- Job: take the drive from a servo motor's small gear to a pinion shaft inside a robot's wrist, reducing 1.5:1.
- Driving gear: module 0.8, 26 teeth, 9 mm wide, 26 mm from the shaft's centre.
- Shaft: its tail is 10 mm in diameter and 9 mm long, ending inward at a shoulder. It has a 3 × 3 × 8 mm key, sunk 1.8 mm.
- A fixed plate stands 10 mm from that shoulder, and a bearing retainer lies 1 mm behind it.
- 3,000 rpm both ways, with 1.9 N m at peak.
- Oil all round.
- The fit on the shaft must not work loose under constant reversing.
- Yearly need: 1,500.

With 10 mm between shoulder and plate there is no room for a hub or a clamping screw. The wheel is a plain disc, 8 mm thick, that rests on the shoulder and clears the plate by 2 mm. The mate and the 26 mm centre distance give it 39 teeth and 32.8 mm over the tips.

Without a screw, the fit has to hold it. The bore is 0.02 mm under the shaft, so the wheel is pressed on and cannot rock, and a broached keyway takes the torque. At 1.9 N m the key sees 1.9 / 0.005 = 380 N. On 1.2 mm of height and 5 mm of straight length that is 63 MPa, which is light.

The steel is 16MnCr5, hobbed and then case-hardened, because these small teeth reverse constantly and any wear becomes play at the tool. Bore, faces and flanks are ground afterwards to take out the distortion of hardening.

The part in FreeCAD (millimetres):

```python
"""J5 wheel: z = 0 is the face toward the plate, and the face at z = 8 rests on the shaft's shoulder.

The levels 447 and 455 are the places of these two faces along the robot's forearm.
"""

import math
import FreeCAD as App
import Part
from FreeCAD import Vector

Z = Vector(0, 0, 1)


def sin(angle):
    return math.sin(math.radians(angle))


def cos(angle):
    return math.cos(math.radians(angle))


def tan(angle):
    return math.tan(math.radians(angle))


def spaced(count, first=0):
    return [first + k * 360 / count for k in range(count)]


def tip(module, teeth):
    return module * (teeth + 2)


LEAD_IN = 0.3
TIGHT = 0.02
BACKLASH = 0.05
KEY_3 = (3, 3, 1.8)  # width, height, sunk
J5_WHEEL_TEETH = (0.8, 39, 447, 455)  # module, teeth, start, end
PINION_TAIL = 10


def half_tooth(module, teeth, radius, backlash=BACKLASH):
    """Half the angle that a 20 degree involute tooth fills at a radius."""
    base = module * teeth / 2 * cos(20)
    pressure = math.acos(min(1, base / radius))
    return math.degrees((math.pi / 2 - backlash) / teeth + tan(20) - math.radians(20) - math.tan(pressure) + pressure)


def tooth_outline(module, teeth):
    """The face that the hob leaves, open past the tips; a tooth lies on x."""
    outer = tip(module, teeth) / 2 + 0.05 * module
    root = tip(module, teeth) / 2 - 2.25 * module
    foot = module * teeth / 2 * cos(20)
    flank = [(r, half_tooth(module, teeth, r)) for r in (foot, foot + 0.45 * (outer - foot), outer)]
    at = lambda r, angle: Vector(r * cos(angle), r * sin(angle), 0)
    edges = []
    for middle in spaced(teeth):
        up = [at(r, middle - a) for r, a in flank]
        down = [at(r, middle + a) for r, a in reversed(flank)]
        before, after = at(root, middle - flank[0][1]), at(root, middle + flank[0][1])
        following = at(root, middle + 360 / teeth - flank[0][1])
        edges += [
            Part.LineSegment(before, up[0]).toShape(),
            Part.Arc(*up).toShape(),
            Part.LineSegment(up[-1], down[0]).toShape(),
            Part.Arc(*down).toShape(),
            Part.LineSegment(down[-1], after).toShape(),
            Part.LineSegment(after, following).toShape(),
        ]
    return Part.Face(Part.Wire(edges))


module, teeth, start, end = J5_WHEEL_TEETH
length = end - start

# The blank's seam lies in a tooth gap
blank = Part.makeCylinder(tip(module, teeth) / 2, length)
blank.rotate(Vector(0, 0, 0), Z, 180 / teeth)
wheel = blank.common(tooth_outline(module, teeth).extrude(Z * length))

# Bore with a lead-in at both ends
r = (PINION_TAIL - TIGHT) / 2
section = Part.makePolygon([
    Vector(0, 0, 0),
    Vector(r + LEAD_IN, 0, 0),
    Vector(r, 0, LEAD_IN),
    Vector(r, 0, length - LEAD_IN),
    Vector(r + LEAD_IN, 0, length),
    Vector(0, 0, length),
    Vector(0, 0, 0),
])
wheel = wheel.cut(Part.Face(section).revolve(Vector(0, 0, 0), Z, 360))

# Keyway
width, height, sunk = KEY_3
keyway_top = PINION_TAIL / 2 - sunk + height + 0.2
wheel = wheel.cut(Part.makeBox(keyway_top, width, length, Vector(0, -width / 2, 0)))

result = wheel
Part.show(result)
```
